A horizontal feed screw carries standing vials past electrodes at 35 kV. It is built from equal lengths on a common core, and this is one of them.

- Vials are 24 mm across and follow each other at 47.12 mm, one a turn, 200 a minute. Their axes pass 27.2 mm beside the core's axis, and the track lies 21 mm below it.
- The core is 24.96 mm thick and insulating. Each length has 94.25 mm of it, and the groove must run on into the next.
- A 5 mm pin through the core, 11.8 mm from the start, stands 6.5 mm out of it and drives the length with up to 3.6 N m, or 10.8 in a jam.
- The track's edge runs 15.2 mm beside the core's axis, on the vials' side. From there on the bed is relieved to 29 mm below the axis.
- No metal. Vials must not be lifted or scratched.
- 10 to 30 °C.
- 160 a year.

With 35 kV alongside and glass rubbing on it, the segment is acetal: it insulates, slides and cuts cleanly. It is turned, with the groove cut in threading passes.

Its length holds two full leads, so the groove meets the next one and every segment is the same. It is made 0.5 mm short, at 93.75 mm, because acetal grows about 0.19 mm in that length over 20 K.

The outside is 50 mm, which keeps 4 mm over the relieved bed, but only 0.9 mm off the track's edge, and the core's sag comes off that. The groove's root is 29 mm, 0.7 mm clear of the vial, and leaves 2 mm of wall over the 25 mm bore. Sloping flanks hold the vial from both sides. The groove is left-handed, so that its face rubs the vials down on to the track.

The pin's hole lies in the middle of the land between two turns, where the material is thickest. At 3.6 N m the torque alone presses the pin on it with about 7 MPa, and in a jam with 21. The vials also push the segment back along the core, with up to 480 N at this lead and 1.4 kN in a jam, and only the pin holds it. Together that is 16 MPa, and in a jam 49 at most, which the segment still bears for a moment, as acetal yields at about 65. A pin of acetal does not: the jam's 1.6 kN shear it with 81 MPa, and it parts at about 60. So the screw's drive must be limited to 3.6 N m, which leaves 27 MPa in the pin.

CAD program (build123d, mm):

```python
"""Screw segment, drawn upright: the core's axis is z, and the start is z = 0. In the machine it lies level; at rest the vials stand on its +x side, and +y points down."""

import math
from build123d import *

LEAD = 0.5  # lead-in chamfer
STATIONS, TURRET_R = 24, 180
VIAL_PITCH = 2 * math.pi * TURRET_R / STATIONS
SCREW_D = 50
SCREW_ROOT = 29
CORE_D = 25
CLOCK_PIN = (5, 31)
GROOVE_FLAT, GROOVE_ANGLE = 8.4, 35  # flat flanks touch an upright vial 5 above and below its centre of mass
SEGMENT_L = 2 * VIAL_PITCH
SEGMENT_GAP = 0.5  # each is pinned by itself, and has this room to grow along the glass-epoxy core
UP = (0, 0, 1)
REAR = (0, 1, 0)
CUT = Mode.SUBTRACT
BASE = (Align.CENTER, Align.CENTER, Align.MIN)


def at(x, y, z, way=UP):
    """A place whose z axis points that way; its y axis is upright where it can be."""
    across = (1, 0, 0) if way[2] else (-way[1], way[0], 0)
    return Plane((x, y, z), across, way).location


def turn(angle):
    return Rot(0, 0, angle)


CLOCK_HOLE = at(0, 0, VIAL_PITCH / 4, REAR)


def boss(d, z0, z1, place=Location(), mode=Mode.ADD):
    with Locations(place * Pos(0, 0, (z0 + z1) / 2)):
        Cylinder(d / 2, abs(z1 - z0), mode=mode)


def bore(d, z0, z1, place=Location()):
    boss(d, z0, z1, place, CUT)


def taper(d0, d1, z0, z1, place=Location(), mode=CUT):
    """A cone from diameter d0 at z0 up to d1 at z1."""
    with Locations(place * Pos(0, 0, z0)):
        Cone(d0 / 2, d1 / 2, z1 - z0, align=BASE, mode=mode)


def seat(d, z0, z1, place=Location()):
    """A bore for a bearing, bush or spigot, with a lead-in at z1."""
    bore(d, z0, z1, place)
    taper(d, d + 2 * LEAD, z1 - LEAD, z1, place)


d = SCREW_D
length = SEGMENT_L - SEGMENT_GAP

root, deep = SCREW_ROOT / 2, (d - SCREW_ROOT) / 2 + 1
mouth = GROOVE_FLAT / 2 + deep / math.tan(math.radians(GROOVE_ANGLE))
with BuildPart() as groove:
    with BuildLine():
        Helix(VIAL_PITCH, VIAL_PITCH, root, lefthand=True)
    with BuildSketch(Plane.XZ):
        Polygon((root, -GROOVE_FLAT / 2), (root + deep, -mouth), (root + deep, mouth), (root, GROOVE_FLAT / 2), align=None)
    sweep(is_frenet=True)
with BuildPart() as piece:
    boss(d, 0, length, turn(45))
    for k in range(-1, round(length / VIAL_PITCH) + 1):
        add(Pos(0, 0, k * VIAL_PITCH) * groove.part, mode=CUT)
    seat(CORE_D, 0, length)
    taper(CORE_D + 2 * LEAD, CORE_D, 0, LEAD)
    bore(CLOCK_PIN[0] - 0.1, 0, d, CLOCK_HOLE)

result = piece.part
```
